Cables run through the middle of a robot joint whose hollow motor shaft spins at up to 3,800 rpm. They need a sleeve between them and the shaft. It also has to turn an encoder disc along with the joint's slow output.

Measure along the joint's axis from the output face, z = 0. The output hub holds one end of the sleeve, in a 12.06 mm bore from z = -12 to 1.5. The shaft's bore is 14 mm, and so is the hole in the circuit board behind it. The disc has the same 12.06 mm bore, 4 mm long, and its far face lies at z = 111.6, flush with the sleeve's end.

At most a 4 mm cable and a 1.8 mm coax go through side by side, with their loose ends threaded first. The disc's torque is negligible. 1,500 a year.

The hub and disc set a 12 mm outside, and the distance from z = -12 to 111.6 sets a length of 123.6 mm. What is left to choose is wall and material.

A 1 mm wall leaves a 10 mm bore, well over the 5.8 mm that cable and coax take side by side, so they can be threaded easily and can twist as the joint turns. Outside, 1 mm of air remains all round to the spinning shaft.

Plain 6061 tube of 12 × 1 mm is a stock size, so the piece is only sawn to length and deburred. Drawn tube may come up to 0.08 mm over size, though, and then won't enter the 12.06 mm bores, so tube that measures over 12.03 mm is first polished down to 12 mm. It stays straighter over this length than a thin plastic sleeve would, which matters with so little air round it. The 0.06 mm of play in hub and disc is a bonding gap, so the tube needs no thread, groove or shoulder.

The part in FreeCAD (millimetres):

```python
"""Cable liner. Its hub end stands on z = 0 here, which is z = -12 on the joint's axis."""

import FreeCAD as App
import Part
from FreeCAD import Vector

# The small joint's drive. z runs from the reducer's output face into the housing.
stack = 14
winding = 4
brake_t = 12

REDUCER_BACK = 48.5
PILOT_H = 2
BEARING_W = 7
BEARING_LIP = 0.9
BEARING_FLOAT = 0.3  # each side of the outer ring, since the reducer's input locates the shaft
STANDOFF_L = 8
BOARD_T = 1.6
LINER_D, LINER_WALL = 12, 1  # keeps the cable off the spinning shaft, and turns the code disc with the output
DISC_H = 4
DISC_RISE = 3
HUB_T = 12

stack_z = REDUCER_BACK + PILOT_H + 1 + winding
lip_z = stack_z + stack + winding + 1 + BEARING_LIP
bearing_z = lip_z + BEARING_FLOAT
brake_z = bearing_z + BEARING_W + BEARING_FLOAT
back_z = brake_z + brake_t
board_top = back_z + STANDOFF_L + BOARD_T

bore = LINER_D - 2 * LINER_WALL
outside = LINER_D
width = HUB_T + board_top + DISC_RISE + DISC_H

ring = Part.makeCylinder(outside / 2, width)
ring = ring.cut(Part.makeCylinder(bore / 2, width + 2, Vector(0, 0, -1)))

result = ring
Part.show(result)
```
